This is the long side of a low cart frame that carries 400 kg on four castors.

1. x = 0 is the cart's middle, and z = 0 is the frame's underside.
2. The deck is 1,200 mm long and lies at z = 80 mm.
3. Steel end plates meet the side's inner face at x = ±598 mm.
4. Three cross-beams, 40 mm wide and 80 mm high, meet it at x = −410, 0 and 410 mm. Each brings about 650 N.
5. Castor seats, 8 mm thick, join it from x = ±430 to ±596 mm, with their undersides at z = 22 mm. Each castor carries about 1.1 kN.
6. Tubes inside the frame tie the beams together and carry the bending between them.
7. Load straps 50 mm wide must pass through the side between the beams, anywhere over 250 mm.
8. 400 a year, for indoor use.

The strap openings and the castor loads fall in different places, so one flat plate can serve both, once bars back its strap openings. I laser-cut it from 4 mm S235, 1,200 mm long and 80 mm high, and weld it to the frame.

Near the castors only 9 mm holes interrupt the height. There 1.1 kN over 71 × 4 mm is a mean shear stress of only 3.9 MPa. The height also matches the cross-beams, so the deck's edge is supported.

Between the beams, two windows of 306 × 60 mm pass the straps. They run from 76 to 382 mm either side of the middle and clear the beam welds. They leave 14 mm of steel above and 6 mm below, which is acceptable under the deck's load only because the inner tubes carry the bending there. The windows have 4 mm corner radii. Four 9 mm holes near each end are cut in the same operation.

A tight strap pulls the strip above the window inward as well as up. Even with square edges, 14 × 4 mm over 306 mm, held at both ends, yields at about 230 N inward; a 50 mm ratchet strap can pull 2.5 kN. So I ask the frame's designer for a solid S235 bar behind each upper strip, 30 mm deep, 15 mm high and 370 mm long, flush with the top and welded to the strip and to the beams at both ends. At 2.5 kN both ways the bar alone bears about 154 MPa, of the 235 MPa at which it yields, and 59 mm of the window's height stays open. The bar also leads the straps over the frame's catches, which stand 23 to 29 mm behind the side and reach up to z = 58 mm. Without these bars the side isn't fit for tight straps.

A laser leaves edges sharp enough to cut webbing, so the windows' edges are rounded to 2 mm from both faces after cutting. That makes them half round, and the same plate serves on either side of the cart. The bar's two lower edges need the same 2 mm, since the bar hangs 1 mm below the window's top and the straps turn over it.

CAD program (FreeCAD, mm):

```python
"""Cart side."""

import FreeCAD as App
import Part
from FreeCAD import Vector

SIDES = (-1, 1)
cart_l = 1200
cart_h = 80
cart_t = 4
cart_window = (306, 60)
cart_window_x = 229
cart_window_edge_r = 1.99  # a half round of 2 for the straps, less the trace of flat that the two fillets need between them
cart_dot_x = (449, 467, 523, 541)
cart_dot_z = 50


def make_window(x, z):
    w, h = cart_window
    box = Part.makeBox(w, 2 * cart_t, h, Vector(x - w / 2, -cart_t, z - h / 2))
    corners = [e for e in box.Edges if e.BoundBox.XLength < 0.1 and e.BoundBox.ZLength < 0.1]
    return box.makeFillet(4, corners)


def make_cart_side():
    side = Part.makeBox(cart_l, cart_t, cart_h, Vector(-cart_l / 2, -cart_t / 2, 0))
    cuts = [make_window(s * cart_window_x, cart_h / 2 - 4) for s in SIDES]
    cuts += [
        Part.makeCylinder(9 / 2, 2 * cart_t, Vector(s * x, -cart_t, cart_dot_z), Vector(0, 1, 0))
        for s in SIDES
        for x in cart_dot_x
    ]
    side = side.cut(cuts).removeSplitter()

    rims = []  # the windows', not the small holes'
    for e in side.Edges:
        c = e.CenterOfMass
        on_face = e.BoundBox.YLength < 0.1 and abs(abs(c.y) - cart_t / 2) < 0.01
        if on_face and abs(c.x) < cart_window_x + cart_window[0] / 2 + 1 and 1 < c.z < cart_h - 1:
            rims.append(e)
    return side.makeFillet(cart_window_edge_r, rims)


result = make_cart_side()
Part.show(result)
```
